A quadcopter's motor controller needs cooling along both long edges; one piece serves each edge, so 2,000 a year. Heights are in mm above the board's top face, y fore and aft from the board's middle.
- Heat: twelve transistors, 1 high, between 26.6 and 32.6 from the centre line and from y = −42 to 42. They give this piece up to 17 W steadily.
- Two soft thermal pads lie on them. The piece stands on 2 mm spacers.
- M2 × 6 screws come up through the 1.6 mm board at y = −46, 0 and 46, at 26.4 from the centre line.
- Free width: 18.5 to 33 from the centre line. The deck is at 18.4.
- A USB plug, about 12 wide, comes out sideways at y = 0, from 5 upward.
- Air flows fore and aft, up to 35 °C.

The section is the same along the whole length and the air runs the same way, so an extrusion fits: 6063-T6, sawn to 98 mm, then milled and anodised black.

It is 12.4 mm wide and covers the transistors out to their far edge. Four fins, 1 mm thick and 11 mm high with 2.8 mm gaps, run fore and aft. On its spacers the sink ends 15.4 mm above the board, 3 mm under the deck, so air can also pass over it.

The base is 2.4 mm thick. An M2 × 6 screw has just 2.4 mm left after board and spacer, so it uses the full thread and doesn't stand out among the fins. Three tapped holes keep the pads evenly squeezed.

For the USB plug the fins are cut away over 16 mm in the middle, while the base runs through and still carries heat. About 72 cm² of fin surface remains. The temperature at 17 W has to be tested.

CAD program (CadQuery, mm):

```python
"""Controller heat sink. z = 0 is its underside, 2 above the board's top face; x = 0 is its middle, 26.4 from the centre line."""

import cadquery as cq

SINK_L = 98
SINK_BASE = 2.4
SINK_FINS, SINK_FIN, SINK_GAP, SINK_FIN_H = 4, 1, 2.8, 11
SINK_W = SINK_FINS * (SINK_FIN + SINK_GAP) - SINK_GAP
SINK_NOTCH = 16  # the USB plug passes here
SINK_SCREWS = (-46, 0, 46)  # M2
UP = (True, True, False)


def sink_outline():
    """The extruded section in x and z; the fins run fore and aft, with the wind."""
    points, top = [(-SINK_W / 2, 0), (SINK_W / 2, 0)], SINK_BASE + SINK_FIN_H
    for k in range(SINK_FINS):
        x = SINK_W / 2 - k * (SINK_FIN + SINK_GAP)
        points += [(x, SINK_BASE)] * (k > 0) + [(x, top), (x - SINK_FIN, top)] + [(x - SINK_FIN, SINK_BASE)] * (k < SINK_FINS - 1)
    return points


notch = cq.Workplane("XY", origin=(0, 0, SINK_BASE)).box(SINK_W, SINK_NOTCH, SINK_FIN_H, centered=UP)

result = (
    cq.Workplane("XZ")
    .polyline(sink_outline())
    .close()
    .extrude(SINK_L / 2, both=True)
    .cut(notch)
    .faces("<Z")
    .workplane(origin=(0, 0, 0))
    .pushPoints([(0, y) for y in SINK_SCREWS])
    .hole(2)
)
```
